Butane gas has to get from a heated pressure vessel to a thruster's valve on a satellite. Please design the line between them; we use four a year.

Datum is the vessel's axis; distances are measured straight out from it.
- The vessel's port has its face at 50 mm. It is a 6.4 mm bore that runs on inward into the vessel.
- The valve's inlet has its face at 361 mm. Its socket is 6.4 mm across and 8 mm deep, with a 3 mm passage behind.
- Both are stainless steel and on one axis.

The gas normally flows at 1.2 bar and 0.13 g/s, with a density of about 3 kg/m³. The line must also hold 4 bar. It has to stay gas-tight for two years in vacuum after a 10 g launch, and no one can reach it again.

A joint that must stay tight for two years without access is best welded. So I use stainless steel 304, like both neighbours, and keep the line straight: a piece sawn from standard 6.35 mm tube, which slides into the 6.4 mm bores. The play is only 0.05 mm and such tube may be 0.1 mm over size, so measure it first and take a length that is nowhere more than 6.38 mm across.

It is 327 mm long. That fills the valve's 8 mm socket and reaches 8 mm into the vessel's port, so both ends are guided before welding.

The wall is 0.9 mm. Pressure hardly matters: at 4 bar the hoop stress is about 0.4 x 2.3 / 0.9 = 1 MPa. The wall is there for welding and handling.

The bore that remains is 4.55 mm, or 16 mm². At 0.13 g/s the gas moves at about 2.7 m/s. Its velocity pressure is then some 11 Pa, nothing beside 1.2 bar, so a larger tube would gain nothing.

The model, in build123d:

```python
"""Thruster pipe. z runs outward along it from its inner end, which lies 42 mm from the vessel's axis."""

from build123d import *

PIPE_D = 6.35
PIPE_WALL = 0.9
THRUSTER_R = 390
THRUSTER_VALVE = (44, 30, 32)
PIPE_SOCKET = 8


def outline(points, plane=Plane.XY):
    """A closed outline; a point's third number rounds its corner, or chamfers it if negative."""
    with BuildSketch(plane) as sketch:
        Polygon(*[p[:2] for p in points], align=None)
        for p in points:
            if len(p) > 2 and p[2]:
                corner = sketch.vertices().sort_by_distance((p[0], p[1], 0))[0]
                fillet(corner, p[2]) if p[2] > 0 else chamfer(corner, -p[2])
    return sketch.sketch


def turn_about_z(points):
    revolve(outline(points, Plane.XZ), Axis.Z)


def round_piece(points):
    with BuildPart() as piece:
        turn_about_z(points)
    return piece.part


THRUSTER_PIPE = (50 - PIPE_SOCKET, THRUSTER_R - THRUSTER_VALVE[0] + 15 + PIPE_SOCKET)  # from, to
bore = PIPE_D - 2 * PIPE_WALL
outside = PIPE_D
length = THRUSTER_PIPE[1] - THRUSTER_PIPE[0]

result = round_piece([(bore / 2, 0), (outside / 2, 0), (outside / 2, length), (bore / 2, length)])
```
